- Job: closes the board stack of a 65 g racing quadcopter and shields the camera from above.
- Datum: centre of the stack, nose towards -Y.
- It rests on four 3.5 mm posts on a 16 x 16 mm square, under M2 nuts 4 mm across flats.
- A camera lens, 10 mm across at its hood, rises through the plate's level on x 0, ahead of y -20.
- A 5 mm video aerial, leaning back 44 degrees, crosses at about x -0.9, y -7.7.
- A receiver aerial of 0.5 mm and its 1.6 x 0.7 mm support strip, lying flat against each other, pass upward at x 2.3, y 26.5.
- Propeller circles of 50.8 mm, centred at x ±35.4, y ±35.4, turn at the same height.
- Load: 6.5 N on either front corner in a bad landing; harder knocks are common.
- 500 a year.

Two aerials and a lens have to pass through a plate that should weigh little, so openings set its form. It is laser-cut from 1.2 mm 7075-T6 and anodised.

At the nose a 10.6 mm arch leaves 0.3 mm on each side of the lens hood, with a prong on either side. Taking 6.5 N at a prong tip, 17.5 mm ahead of the nut's edge, a strip 4.8 mm wide sees 6.5 x 17.5 / 1.15 = 99 MPa. The hard alloy springs back from about five times that. Rounded prong corners keep about 2 mm from the propeller circles.

The front shield-shaped opening lets the leaning aerial through. A matching rear one and two side windows leave an X of webs between the screws. At the tail, a 1.4 mm slot takes the strip and aerial side by side, about 1.2 mm together; its mirror image allows the other side.

CAD program (build123d, mm):

```python
"""Top plate."""

from build123d import *

TAIL_Y = 29
TAIL_CROWN = 2
STACK_PITCH = 16
STACK_HOLE = 2.2
TOP_T = 1.2
TOP_HALF, TOP_NECK_HALF, TOP_TAIL_HALF = 10.3, 8.3, 7.2
PRONG_Y, PRONG_HALF = -27.5, 9.5
ARCH_W, ARCH_Y = 10.6, -21.6
SLOT_X, SLOT_Y, SLOT_W, SLOT_L = 2.3, 26.5, 1.4, 4
OPENING_CORNER = 0.9


def both_sides(half):
    """A closed outline from the corners of its +X half."""
    return [*half, *((-x, y) for x, y in reversed(half) if x)]


def corners(sketch, test):
    return [v for v in sketch.vertices() if test(abs(v.X), v.Y)]


with BuildPart() as plate:
    with BuildSketch() as outline:
        side = [(PRONG_HALF, PRONG_Y), (TOP_HALF, -8), (TOP_HALF, 9.5), (TOP_NECK_HALF, 17), (TOP_TAIL_HALF, TAIL_Y)]
        with BuildLine():
            Polyline([(-x, y) for x, y in reversed(side)] + side)
            ThreePointArc(side[-1], (0, TAIL_Y + TAIL_CROWN), (-TOP_TAIL_HALF, TAIL_Y))
        make_face()
        # The arch between the prongs that guard the lens
        with Locations((0, ARCH_Y - ARCH_W / 2)):
            SlotCenterToCenter(ARCH_W, ARCH_W, rotation=90, mode=Mode.SUBTRACT)
        fillet(corners(outline, lambda x, y: y < PRONG_Y + 0.1), 2)
        fillet(corners(outline, lambda x, y: 5 < y < 20), 10)
        fillet(corners(outline, lambda x, y: x > 5 and y > TAIL_Y - 0.1), 3)
    extrude(amount=TOP_T)
    # Two shield-shaped openings, the front one for the dipole, and two side windows leave an X of webs
    with BuildSketch() as openings:
        Polygon(both_sides([(0, -12), (2.4, -13.2), (5.6, -13.2), (5.2, -7), (2, -1.8)]), align=None)
        Polygon(both_sides([(2.2, 2.2), (5.2, 7), (5.6, 13.2), (2.4, 13.2), (0, 12)]), align=None)
        Polygon((8.5, -6.2), (8.5, 6.2), (5, 1.2), (5, -1.2), align=None)
        Polygon((-8.5, 6.2), (-8.5, -6.2), (-5, -1.2), (-5, 1.2), align=None)
        fillet(corners(openings, lambda x, y: x > 5.5), OPENING_CORNER)
        fillet(corners(openings, lambda x, y: x < 2.5 or abs(x - 5.2) < 0.01 and abs(abs(y) - 7) < 0.01 or abs(x - 5) < 0.001), 2)
    extrude(amount=TOP_T, mode=Mode.SUBTRACT)
    # The tail has an egg-shaped hole and two slots for an aerial mast
    with BuildSketch() as tail:
        Polygon(both_sides([(1.2, 16), (2.9, 23.7)]), align=None)
        front, back = corners(tail, lambda x, y: y < 20), corners(tail, lambda x, y: y > 20)
        fillet(back, 2.2)
        fillet(front, 1.4)
        with Locations((0, SLOT_Y)), GridLocations(2 * SLOT_X, 0, 2, 1):
            SlotOverall(SLOT_L, SLOT_W, rotation=90)
    extrude(amount=TOP_T, mode=Mode.SUBTRACT)
    with GridLocations(STACK_PITCH, STACK_PITCH, 2, 2):
        Hole(STACK_HOLE / 2)

result = plate.part
```
